Keeps the light of each lamp on a display board under its own window. Datum: the board's centre, z = 0 on the board's top face; sizes in mm.

- A white diffuser film, 0.3 thick, is stuck on top, with its underside at z = 4.9. The deck that has the windows lies on it, at z = 5.2, and keeps the mask down.
- The windows above it: two seven-segment digits centred at (−37.5, 19) and (−12.5, 19), segments 2.8 wide, columns ±5.6 and rows ±9.6 from the centre; three bars 2.2 x 6 at x = −25, −21.6 and −18.2, y = 37.5; three round signs, diameter 4.4, at x = 2.5, 13 and 19, y = 37; three signs 3.6 x 4.4 at x = 33, 37.8 and 42.6, y = 24. One lamp stands under each.
- The board, 1.6 thick, has two locating holes of diameter 2 at (−25, 19) and (22.5, 24).
- Keep clear of posts of diameter 4.6 at (±33, 36.5), and of touch springs below y = 0.
- No load but its own weight.
- 30,000 a year.

Light leaks wherever two lamps share a space, so every window gets a well of its own that stands on the board and runs up 4.9 mm to the film. White ABS scatters the light inside each well and spreads it over the window.

The wells are 0.1 mm larger all round than the windows at the board and narrow upward with the draft. Between neighbouring segments about 1 mm of wall is left.

A plate 1.2 mm thick joins the wells at the top and gives the film a flat face to stick to. Its stepped outline follows the display and stays clear of posts and springs. Four blocks and three round walls under it hold the wells; above and below each digit's middle segment, where no lamp stands, pockets from below keep the plastic from getting thick. Thick plastic slows the cooling and can sink the film's face. With a corner radius of 2 mm, as on the other blocks, the outer corners of the two digit blocks would be about 3.7 mm thick; their radius of 6 mm leaves about 2 mm there. Plain sides would also leave up to 3 mm at both ends of each digit's middle segment, so at each of those ends the block's side has an upright V-groove, 3 mm wide and 1.5 mm deep. A common block for the round signs would be up to 3 mm thick between them, so each of their wells has a round wall of its own, 7.2 mm across at the board. Grooves and round walls both leave 2 mm or less.

Two pegs, 1.85 mm at the tip, go through the board's holes and locate the mask without screws. Every feature points down from the plate, so one half of the injection mould forms all of it and the other is flat.

The part in CadQuery (millimetres):

```python
"""Light mask. A plate with a well round each lamp, which stands on the board.

Heights count from the table under the unit: the board's top face, z = 0 in the brief, is at BOARD_TOP.
"""

import math
import cadquery as cq

DRAFT, PIN_DRAFT = 1, 0.6
BOARD_TOP = 59.2
DECK_UNDER = 64.4
DIGITS_AT, SEGMENT_X, SEGMENT_Y, SEGMENT_WIDE = [(-37.5, 19), (-12.5, 19)], 5.6, 9.6, 2.8
BARS_AT, BAR = [(-25 + 3.4 * k, 37.5) for k in range(3)], (2.2, 6)
ICONS_AT, ICON_D = [(2.5, 37), (13, 37), (19, 37)], 4.4
TIMERS_AT, TIMER = [(33 + 4.8 * k, 24) for k in range(3)], (3.6, 4.4)
DIFFUSER_THICK, MASK_WALL, MASK_PEGS, MASK_PEG_HOLE = 0.3, 1.2, [(-25, 19), (22.5, 24)], 2
MASK_FRAMES = [*((*at, 16.8, 24.8, 6) for at in DIGITS_AT), (-21.6, 37.4, 12, 9, 2), (37.8, 24, 16.2, 7.4, 2)]  # the last figure is the corner radius
MASK_GROOVE, ICON_WALL_D = 1.6, 7.2  # with the draft, the grooves come out 1.5 deep
MASK_OUTLINE = [(-46.5, 6, 2), (-3.5, 6, 2), (-3.5, 19.5, 2), (46.5, 19.5, 2), (46.5, 28.5, 2), (24, 28.5, 2), (24, 42.2, 2), (-28, 42.2, 1), (-28, 32, 2), (-46.5, 32, 2)]


def pattern(corners):
    """A flat outline with rounded corners."""
    sketch = cq.Sketch().polygon([c[:2] for c in corners + corners[:1]])
    for x, y, radius in (c for c in corners if len(c) == 3):
        sketch = sketch.reset().vertices(cq.selectors.NearestToPointSelector((x, y, 0))).fillet(radius)
    return sketch.reset()


def post(x, y, root, end, d, draft=DRAFT):
    """A drafted pin from height root to height end, where it is d across."""
    tall = abs(end - root)
    return cq.Workplane(obj=cq.Solid.makeCone(d / 2 + tall * math.tan(math.radians(draft)), d / 2, tall, cq.Vector(x, y, root), cq.Vector(0, 0, end - root)))


def pad(sketches, root, end):
    """Drafted prisms that have the sketches' outlines at height root."""
    return cq.Workplane("XY", origin=(0, 0, root)).placeSketch(*sketches).extrude(end - root, taper=DRAFT)


def placed(sketch, points, turn=0):
    return [sketch.moved(cq.Location(cq.Vector(x, y, 0), cq.Vector(0, 0, 1), turn)) for x, y in points]


def oblong(x, y, wide, long, radius):
    return pattern([(x + i * wide / 2, y + j * long / 2, radius) for i, j in ((-1, -1), (1, -1), (1, 1), (-1, 1))])


def windows(grow=0):
    """The display's segments, battery bars, mode signs and timer signs."""
    def segment(long):
        half, edge = long / 2 + grow, SEGMENT_WIDE / 2 + grow
        return pattern([(-half, 0), (edge - half, -edge), (half - edge, -edge), (half, 0), (half - edge, edge), (edge - half, edge)])
    across = placed(segment(2 * SEGMENT_X - 1.6), [(x, y + k * SEGMENT_Y) for x, y in DIGITS_AT for k in (1, 0, -1)])
    upright = placed(segment(SEGMENT_Y - 1.6), [(x + i * SEGMENT_X, y + j * SEGMENT_Y / 2) for x, y in DIGITS_AT for i in (-1, 1) for j in (1, -1)], 90)
    signs = [oblong(*at, BAR[0] + 2 * grow, BAR[1] + 2 * grow, 0.8) for at in BARS_AT] + [oblong(*at, TIMER[0] + 2 * grow, TIMER[1] + 2 * grow, 0.8) for at in TIMERS_AT]
    return across + upright + signs + placed(cq.Sketch().circle(ICON_D / 2 + grow), ICONS_AT)


MASK_TOP = DECK_UNDER - DIFFUSER_THICK

cores = [oblong(x, y + j * SEGMENT_Y / 2, 5.6, 4, 1) for x, y in DIGITS_AT for j in (-1, 1)]
# Beyond each end of a digit's middle segment: a square on its corner, whose inner half cuts a V-groove into the block's side
grooves = placed(
    pattern([(-MASK_GROOVE, 0), (0, -MASK_GROOVE), (MASK_GROOVE, 0), (0, MASK_GROOVE)]),
    [(x + i * wide / 2, y) for x, y, wide, *_ in MASK_FRAMES[:2] for i in (-1, 1)],
)

part = pad([pattern(MASK_OUTLINE)], MASK_TOP, MASK_TOP - MASK_WALL)
part = part.union(pad([oblong(*frame) for frame in MASK_FRAMES], MASK_TOP - 0.5, BOARD_TOP))
for at in ICONS_AT:
    part = part.union(post(*at, MASK_TOP - 0.5, BOARD_TOP, ICON_WALL_D))
part = part.cut(pad(windows(0.1), BOARD_TOP, MASK_TOP))
part = part.cut(pad(cores + grooves, BOARD_TOP, MASK_TOP - MASK_WALL))
for at in MASK_PEGS:
    part = part.union(post(*at, MASK_TOP - 0.5, BOARD_TOP - 2, MASK_PEG_HOLE - 0.15, PIN_DRAFT))

result = part
```
